In a robot's spring balancer, this rod links the piston to the end that is pinned to the frame. Measured from the piston's spring face, the piston offers an 80.2 mm socket from -8 to 12 mm, with a 50 mm hole behind it. The other end meets a sleeve with an M64 × 2 inside thread, whose face stands at 652 mm and which takes up to 46 mm of rod. In between, the rod slides through plain bushes for 80 mm and a wiper, over up to 213 mm of stroke, pulling 12 to 20.4 kN. A floating spring guide never comes nearer the piston than 150 mm. Air must pass freely from one side of the piston to the other. Hosed daily; 400 a year.

Air has to get past the piston, so a tube does two jobs here. I saw it from S355 cylinder-rod tube with a 50 mm bore, which continues the hole in the piston. Two 16 mm cross holes, 50 mm from the piston's face, open the bore to the spring side. The guide never reaches them, so its bushes don't run over their edges.

The rod is one piece, so no weld passes the bushes or the wiper. It is ground to 79.91 mm and hard-chromed to 79.96, for wear and against water.

At the outer end it steps down to an M64 × 2 thread, 36 mm long, and the shoulder stops against the sleeve. The 61 mm undercut beside it is the weakest section: 959 mm² under 20.4 kN gives 21 MPa. The piston end is plain and is welded into its socket. Its last 40 mm stay free of chrome, which would make the weld porous and brittle and give off poisonous fumes.

CAD program (build123d, mm):

```python
"""Piston rod. One tube from the piston to the sleeve, so that no seam comes near the wiper.

z runs along the rod from the axis of the frame's pin, so the piston's spring face lies at -900 and the sleeve's face at -248.
"""

import math
from collections import namedtuple
from build123d import *

SLIP = 0.04
LEAD_IN = 0.8
Y = Vector(0, 1, 0)
SIDES = (1, -1)
Drilled = namedtuple("Drilled", "at along d depth tap tap_depth pitch ream sink", defaults=(0, 0, 0, False, 0))
Turned = namedtuple("Turned", "start outside inside threads edge", defaults=((), (), 0.8))


def plain(at, along, d, depth):
    return Drilled(Vector(at), along, d, depth)


def sunk(hole):
    """Countersunk, where its mouth stays open to the hand."""
    return hole._replace(sink=(hole.tap or hole.d) + 2 * LEAD_IN)


PISTON_FACE = -900
ROD_JOINT = -248
BUSH_BORE, CHROME_T = 80, 0.025
PISTON_ROD_D = BUSH_BORE - SLIP - 2 * CHROME_T  # as ground: under its hard chrome it is f7 for the wrapped bushes
PISTON_ROD = Turned(PISTON_FACE - 8, [(PISTON_ROD_D, ROD_JOINT), (61, ROD_JOINT + 6), (64, ROD_JOINT + 42)], [(50, ROD_JOINT + 42)], [(64, 2, ROD_JOINT + 42, ROD_JOINT + 6)], edge=1.5)
BREATHER_D, BREATHER_Z = 16, PISTON_FACE + 50
BREATHERS = [sunk(plain((0, s * BUSH_BORE / 2, BREATHER_Z), -Y * s, BREATHER_D, 20)) for s in SIDES]


def outline(points):
    """A face through corners (x, y, radius)."""
    spots, arcs = [Vector(x, y) for x, y, _ in points], []
    for k, (_, _, r) in enumerate(points):
        here = spots[k]
        back, ahead = (spots[k - 1] - here).normalized(), (spots[(k + 1) % len(spots)] - here).normalized()
        half = math.radians(back.get_angle(ahead)) / 2
        arcs.append((here + back * (r / math.tan(half)), here + (back + ahead).normalized() * (r / math.sin(half) - r), here + ahead * (r / math.tan(half))) if r else (here,))
    return joined(arcs)


def joined(arcs):
    edges = []
    for arc, following in zip(arcs, arcs[1:] + arcs[:1]):
        edges += [Edge.make_three_point_arc(*arc)] if len(arc) > 1 else []
        edges.append(Edge.make_line(arc[-1], following[0]))
    face = Face(Wire(edges))
    return face if face.normal_at().Z > 0 else -face


def spun(points):
    """A body of revolution about z through (radius, z) or (radius, z, corner radius)."""
    with BuildPart() as body:
        revolve(Plane.XZ * outline([(*p, 0)[:3] for p in points]), axis=Axis.Z)
    return body.part


def drill(holes):
    """Takes the drilled, reamed and tapped holes out of the part that is being built."""
    tools = []
    for hole in holes:
        r = hole.d / 2
        wide = (hole.tap or hole.d) / 2
        mouth = [(wide, hole.sink / 2 - wide), (hole.sink / 2, 0)] if hole.sink else [(wide, 0)]
        section = [(0, 0), (0, hole.depth + r / math.tan(math.radians(59))), (r, hole.depth), *([(r, hole.tap_depth), (wide, hole.tap_depth)] if hole.tap else []), *mouth]
        tools.append(Plane(hole.at, z_dir=hole.along) * spun(section))
    add(tools, mode=Mode.SUBTRACT)


def contour(start, rows, edge, inside=False):
    """The (radius, z) corners of a turned outside or bore. Each step that a tool reaches from an end is chamfered."""
    way = -1 if inside else 1
    sizes, points = [way * d / 2 for d, _ in rows], []
    for k, (z0, z1) in enumerate(zip([start, *(z for _, z in rows)], (z for _, z in rows))):
        for z, others, inward in ((z0, sizes[:k], 1), (z1, sizes[k + 1:], -1)):
            chamfered = not others or sizes[k] - max(others) > edge + 0.2
            points += [(way * (sizes[k] - edge), z), (way * sizes[k], z + inward * edge)][::inward] if chamfered else [(way * sizes[k], z)]
    return points


(bore, end), start = PISTON_ROD.inside[0], PISTON_ROD.start
with BuildPart() as rod:
    add(spun([(bore / 2, start), (PISTON_ROD.outside[0][0] / 2, start), *contour(start, PISTON_ROD.outside, PISTON_ROD.edge)[2:], (bore / 2, end)]))
    drill(BREATHERS)

result = rod.part
```
